The lid and floor of a combat robot's weapon gearbox are 10 mm plates whose inner faces must stay 106 mm apart. Inboard they are tied by walls, but outboard of each disc spindle only the back plate ties them at their rear edge, and the 2.5 mm skin, with one screw into each plate, at their front edge. Two supports go there, 73 mm outboard of the spindle and 40 mm ahead of and behind it, where both plates have 9 mm holes. The gearbox's side skin is 81.5 mm outboard of the spindle, and a round gear case reaches 51.5 mm from it. When the robot lands upside down, about 1.9 kN comes down each spindle. Plan on four a year.

The part is a spacer that must also pull, because the plates try to spread as well as close. A round pillar tapped at both ends does both with one screw from each side. It is cut from 15 mm drawn 6061-T6 bar, so only the ends need machining, and facing them sets the 106 mm.

Fifteen millimetres leaves 1 mm to the side skin and 3.5 mm of wall round an M8 thread. If two pillars shared the whole 1.9 kN, each would see about 950 N on some 126 mm² at the thread, under 8 MPa. Strength does not decide the size; the thread does.

The threads are 18 mm deep, which takes the 15 mm that an M8 x 25 screw has left after the plate. The ends have 0.5 mm chamfers, so no burr holds the plates off.

CAD program (build123d, mm):

```python
"""Gearbox pillar."""

from build123d import *

SIDES = (-1, 1)  # lower and upper end
PITCH = {3: 0.5, 4: 0.7, 5: 0.8, 6: 1, 8: 1.25, 10: 1.5, 12: 1.75}  # ISO metric coarse
LEAD_IN = 0.5
PLATE_T = 10  # lid and floor
BOX_Z = 63
ROOM_Z = BOX_Z - PLATE_T
BOX_PILLAR_D = 15
BOX_PILLAR_TAP = 18
BASE = (Align.CENTER, Align.CENTER, Align.MIN)


def facing(point, way):
    return Plane(point, z_dir=way).location


def tapped(places, d, depth):
    """Blind tapped holes, drilled three pitches deeper than their thread."""
    with Locations(*places):
        Hole(d / 2, depth)
        Hole((d - PITCH[d]) / 2, depth + 3 * PITCH[d])


def step(d, z0, z1, mode=Mode.ADD):
    with Locations((0, 0, min(z0, z1))):
        Cylinder(d / 2, abs(z1 - z0), align=BASE, mode=mode)


d = BOX_PILLAR_D
length = 2 * ROOM_Z
screw = 8
depth = BOX_PILLAR_TAP

with BuildPart() as part:
    step(d, -length / 2, length / 2)
    chamfer(part.edges().filter_by(GeomType.CIRCLE), LEAD_IN)
    tapped([facing((0, 0, up * length / 2), (0, 0, up)) for up in SIDES], screw, depth)

result = part.part
```
